- Carries the upper end of a vertical ball screw in front of a steel column, and the motor above it.
- Datum: the screw's axis, at the column's top face; y to the rear.
- Column top: 32 wide, y = 56 to 126. M8 threads at y = 78 and 104; 6 mm dowels at (-9, 63) and (9, 119).
- Bearings: a pair, 10 x 26 x 8 each, put in from below. A cap with a 1 mm spigot and four M4 screws on a 25 square clamps them, standing 0.2 off.
- Above: a 64 square housing with a 38.1 bore, held by four M5 screws on a 47.14 square.
- Below: a stop with an M4 stud at (16, 26). At the left: an M5 tie screw, 7 up.
- Axial load: up to 1700 N either way.
- 60 a year.

The screw hangs 56 mm in front of the column, so this is a short bracket in bending. I mill it from aluminium plate, 66 wide, 159 long and 20 thick without the boss on top.

The worst case is 1700 N upward, held at the first M8 screw: 1700 x 78 = 133 N m. Across that hole, 57 x 20²/6 = 3800 mm³ gives 35 MPa, far below the yield of 6061-T6.

The 26 mm seat is bored 16.8 deep from below. Two bearings take 16, and the cap's spigot reaches 0.8 in, so the cap clamps the outer rings before it touches the block. A 21 mm hole leaves a shoulder above them. On top, a boss 2 high and 38.04 across centres the motor's housing on the screw.

One dowel has a reamed hole, the other a slot that points at it, so a small error in their distance does not jam the block. It is anodised black.

The part in CadQuery (millimetres):

```python
"""Bearing block. Sits on the column; x = y = 0 on the ball screw."""

import math
import cadquery as cq

COLUMN_Y = (-50, 20)
COLUMN_TOP = 353
COLUMN_SCREWS = [(0, -28), (0, -2)]
COLUMN_DOWELS = [(-9, -43), (9, 13)]
SCREW_Y = -106
BEARING_BLOCK_W, BEARING_BLOCK_T, THRUST_BEARING = 66, 20, (10, 26, 8)
CAP_SCREWS = [(x, y) for x in (-12.5, 12.5) for y in (-12.5, 12.5)]
CAP_SPIGOT, CAP_GAP = 1, 0.2  # the cap stands off the block, and so clamps the outer rings
BEARING_Z = COLUMN_TOP + CAP_SPIGOT - CAP_GAP
STEPPER_PILOT = 38.1
STEPPER_SCREWS = [(x, y) for x in (-23.57, 23.57) for y in (-23.57, 23.57)]
TIE_Z = 360
BUMPER_AT = (16, -80)
THREAD = {3: (0.5, 3.4, 6.5), 4: (0.7, 4.5, 8), 5: (0.8, 5.5, 9.5), 6: (1, 6.6, 11), 8: (1.25, 9, 14), 10: (1.5, 11, 17), 16: (2, 17.5, 26)}
CENTRE, LEAD_IN = [(0, 0)], 0.5
DOWEL_SLOT = (1.5, 0.04)  # a slot's room round its dowel, along and across


def shifted(points, a, b):
    return [(u + a, v + b) for u, v in points]


def blind_tap(plane, points, m, depth):
    """The thread at its major diameter; drilled three pitches deeper."""
    pitch = THREAD[m][0]
    thread = plane.pushPoints(points).circle(m / 2).extrude(depth)
    core = plane.pushPoints(points).circle((m - pitch) / 2).extrude(depth + 3 * pitch)
    return thread.union(core)


half, (_, outer, width) = BEARING_BLOCK_W / 2, THRUST_BEARING
dowel = 6
(x0, y0), (x1, y1) = shifted(COLUMN_DOWELS, 0, -SCREW_Y)

housing = (
    cq.Workplane("XY", origin=(0, -half, 0))
    .box(BEARING_BLOCK_W, COLUMN_Y[1] - SCREW_Y + half, BEARING_BLOCK_T, centered=(True, False, False))
    .edges("|Z")
    .chamfer(3)
)
pilot = cq.Workplane("XY").circle((STEPPER_PILOT - 0.06) / 2).extrude(BEARING_BLOCK_T + 2)

# The bored and reamed seats with their lead-ins
housing = (
    housing.union(pilot)
    .copyWorkplane(cq.Workplane("XY"))
    .pushPoints(CENTRE)
    .circle(21 / 2)
    .cutThruAll()
    .pushPoints(CENTRE)
    .circle(outer / 2)
    .cutBlind(BEARING_Z - COLUMN_TOP + 2 * width)
    .pushPoints([(x0, y0)])
    .circle(dowel / 2)
    .cutThruAll()
    .faces("<Z")
    .edges("%CIRCLE")
    .chamfer(LEAD_IN)
)

# The second dowel's slot points at the reamed hole and takes up the scatter of their distance
housing = (
    housing.pushPoints([(x1, y1)])
    .slot2D(dowel + DOWEL_SLOT[0], dowel + DOWEL_SLOT[1], math.degrees(math.atan2(y1 - y0, x1 - x0)))
    .cutThruAll()
    .pushPoints(STEPPER_SCREWS)
    .circle(5 / 2)
    .cutThruAll()
    .pushPoints(shifted(COLUMN_SCREWS, 0, -SCREW_Y))
    .circle(THREAD[8][1] / 2)
    .cutThruAll()
)

underside = cq.Workplane("XY")
side = cq.Workplane("YZ", origin=(-half, 0, 0))
result = (
    housing
    .cut(blind_tap(underside, CAP_SCREWS + shifted([BUMPER_AT], 0, -SCREW_Y), 4, 10))
    .cut(blind_tap(side, [(0, TIE_Z - COLUMN_TOP)], 5, 13.5))
)
```
